A hollow riser stands on a moving carriage and holds up an overhanging beam. This part is the riser's base. Datum: centre of the joint face; x along the travel, z up.

- Carriage top: M16 threads at x = ±160 and ±200, y = ±100; 16 mm dowels at x = ±180, y = 0.
- Its ends lie flush with the carriage's at x = ±275, where buffers strike both.
- Riser walls, 12 mm thick, stand on it: outer faces at y = ±140, cross walls centred on x = ±228.
- A drive unit stands inside: x from -120 to 128, y from -75 to 115.
- The unit's adjusting screw, 13 mm across flats, is turned from the +y side at x = 30, z = 10.
- Joint moment 19 kN m about y.
- 24 a year.

The drive fills the middle, so the part becomes a frame: 550 x 310 mm outside, with a 270 x 250 mm window. That leaves 30 mm rims under the side walls and 140 mm at each end, where the moment goes into the screws. Pivoting on the front edge, the rear pair carries about 10 kN each, well within an M16.

The adjusting screw lies inside the foot's thickness, so a 30 mm gap through the +y rim lets a socket in. The wall above bridges the gap.

It is laser-cut from S355 plate. Welding will pull it out of flat, so the joint face is milled to leave 20 mm, and the dowel holes are reamed, only afterwards. The dowel holes are 15.5 mm deep, with an 8 mm hole through for a punch.

CAD program (FreeCAD, mm):

```python
"""Riser foot."""

import math

import FreeCAD as App
import Part
from FreeCAD import Vector


def both(size):
    return (-size, size)


def grid(xs, ys):
    return [(x, y) for x in xs for y in ys]


CLEARANCE = {5: 5.5, 6: 6.6, 8: 9, 10: 11, 12: 13.5, 16: 17.5, 20: 22}
DOWEL, DOWEL_L, LEAD_IN = 16, 30, 0.5
DOWEL_DEPTH, DOWEL_VENT, DRILL_POINT = DOWEL_L / 2 + 0.5, 8, 118
FLANGE_T = 20
LOWER_PLATE = (550, 580)
LOWER_DRIVE = (30, 0)
RISER_FOOT = (LOWER_PLATE[0], 310)
SERVICE_GAP = 30
FOOT_WINDOW = (270, 250)
RISER_BOLTS, RISER_DOWELS = grid((-200, -160, 160, 200), both(100)), grid(both(180), [0])


def rounded_block(length, width, height, radius):
    block = Part.makeBox(length, width, height, Vector(-length / 2, -width / 2, 0))
    uprights = [e for e in block.Edges if abs(e.CenterOfMass.z - height / 2) < 1e-6]
    return block.makeFillet(radius, uprights)


def dowel_holes(points, z, up=1):
    """H7, half a dowel deep, so that two of them shut it in; the vent lets a punch through."""
    inward = Vector(0, 0, -up)
    point_l = (DOWEL - DOWEL_VENT) / 2 / math.tan(math.radians(DRILL_POINT / 2))
    vent_start = DOWEL_DEPTH + point_l
    tools = []
    for x, y in points:
        face = Vector(x, y, z)
        lead_in = Part.makeCone(DOWEL / 2 + LEAD_IN, DOWEL / 2, LEAD_IN, face, inward)
        bore = Part.makeCylinder(DOWEL / 2, DOWEL_DEPTH - LEAD_IN, face + inward * LEAD_IN, inward)
        drill_point = Part.makeCone(DOWEL / 2, DOWEL_VENT / 2, point_l, face + inward * DOWEL_DEPTH, inward)
        vent = Part.makeCylinder(DOWEL_VENT / 2, FLANGE_T - vent_start, face + inward * vent_start, inward)
        tools.append(lead_in.multiFuse([bore, drill_point, vent]))
    return tools


def plate(size, corner=5, bores=(), window=None):
    """A cut plate on z = 0. bores: (points, diameter)."""
    part = rounded_block(*size, corner)
    if window:
        part = part.cut(rounded_block(*window, size[2], 20))
    for points, d in bores:
        part = part.cut([Part.makeCylinder(d / 2, size[2], Vector(x, y, 0)) for x, y in points])
    return part


def flange(size, window, bolts, d, dowels, up):
    """A plate that is bolted and dowelled on its top (up = 1) or its underside."""
    part = plate((*size, FLANGE_T), bores=[(bolts, d)], window=window)
    return part.cut(dowel_holes(dowels, max(up * FLANGE_T, 0), up))


part = flange(RISER_FOOT, FOOT_WINDOW, RISER_BOLTS, CLEARANCE[16], RISER_DOWELS, -1)
gap = Part.makeBox(SERVICE_GAP, RISER_FOOT[1], FLANGE_T,
                   Vector(LOWER_DRIVE[0] - SERVICE_GAP / 2, LOWER_DRIVE[1], 0))

result = part.cut(gap).removeSplitter()
Part.show(result)
```
